Inside a robot's forearm, a cast tube rolls 300° either way round a bundle of cables. The liner stands still between the two, so that the cables never rub on the turning iron.

All distances run forward from the rear face of the gear cover. A fixed plastic funnel reaches into the liner's rear end: its spigot runs from 17 to 42 mm and tapers from 78.1 to 77.6 mm outside. At the front a plain acetal bush turns with the tube. Its bore is 85 mm, and it lies from 922.5 to 942.5 mm. Between them the tube's bore is never under 91 mm. Beyond the bush there is free room.

The load is a few kilograms of cable, moving slowly. The temperature runs from 5 to 45 °C. Plan for 1,500 a year.

A smooth, light pipe that is held behind and free to slide in front does this job. Extruded ABS pipe has the smooth bore already and can be glued to the funnel, so the only work is to saw it to length and break the sawn edges, which would otherwise scrape the cables as they are drawn through.

The bore is 78 mm. It slides over the tapered spigot until the two diameters meet, 22 mm from the cover, which gives a 20 mm glued overlap. With a 3 mm wall the outside is 84 mm. That leaves 1 mm of play in the bush, enough for a pipe that is not quite round, and 3.5 mm all round to the tube.

A length of 920 mm brings the front end to 942 mm, so the liner bears on nearly the whole bush. Over 40 K it changes length by about 920 x 0.00009 x 40 = 3.3 mm. The front end is not fixed, so it slides in the bush and the glued joint is not strained.

CAD program (build123d, mm):

```python
"""Tube liner. z runs forward from its rear end, which lies 22 mm in front of the gear cover's rear face."""

import math
from build123d import *

LINER_D = 84
LINER_WALL = 3
LINER_LENGTH = 920


def polar(r, angle, centre=(0, 0)):
    return centre[0] + r * math.cos(math.radians(angle)), centre[1] + r * math.sin(math.radians(angle))


def around(items):
    """Each item of a closed chain, between its two neighbours."""
    return zip(items[-1:] + items[:-1], items, items[1:] + items[:1])


def rounded(corners):
    """The outline of a polygon with a radius at each corner."""
    corners = [(*c, 0)[:3] for c in corners]
    if sum(a[0] * b[1] - b[0] * a[1] for _, a, b in around(corners)) < 0:
        corners.reverse()
    circles = []
    for before, (u, v, r), after in around(corners):
        p = Vector(u, v)
        a, b = (Vector(*before[:2]) - p).normalized(), (Vector(*after[:2]) - p).normalized()
        centre = p + (a + b) * (r / abs(a.cross(b).Z)) if r else p
        circles.append((centre.X, centre.Y, math.copysign(r, b.cross(a).Z)))
    return circles


def tangent_normal(a, b):
    return math.degrees(math.atan2(b[1] - a[1], b[0] - a[0]) - math.acos((a[2] - b[2]) / math.dist(a[:2], b[:2])))


def outline(circles, plane=Plane.XY):
    """The sketch inside a taut line round the circles, taken anticlockwise."""
    if len(circles) == 1:
        return plane * Pos(*circles[0][:2]) * Face(Wire.make_circle(circles[0][2]))
    edges = []
    for before, circle, after in around(circles):
        start, end, r = tangent_normal(before, circle), tangent_normal(circle, after), circle[2]
        sweep = (end - start) % 360 if r > 0 else -((start - end) % 360)
        if r:
            edges.append(Edge.make_three_point_arc(*(polar(r, start + sweep * k / 2, circle) for k in range(3))))
        edges.append(Edge.make_line(polar(r, end, circle), polar(after[2], end, after)))
    return plane * Face(Wire(edges))


def turn(profile, plane=Plane.XY, mode=Mode.ADD):
    """Revolves a profile about the plane's normal."""
    side = Plane(plane.origin, x_dir=plane.x_dir, z_dir=-plane.y_dir)
    return revolve(outline(rounded(profile), side), Axis(plane.origin, plane.z_dir), mode=mode)


def tube(bore, outside, z0, z1):
    return [(bore / 2, z0), (outside / 2, z0), (outside / 2, z1), (bore / 2, z1)]


with BuildPart() as liner:
    turn(tube(LINER_D - 2 * LINER_WALL, LINER_D, 0, LINER_LENGTH))

result = liner.part
```
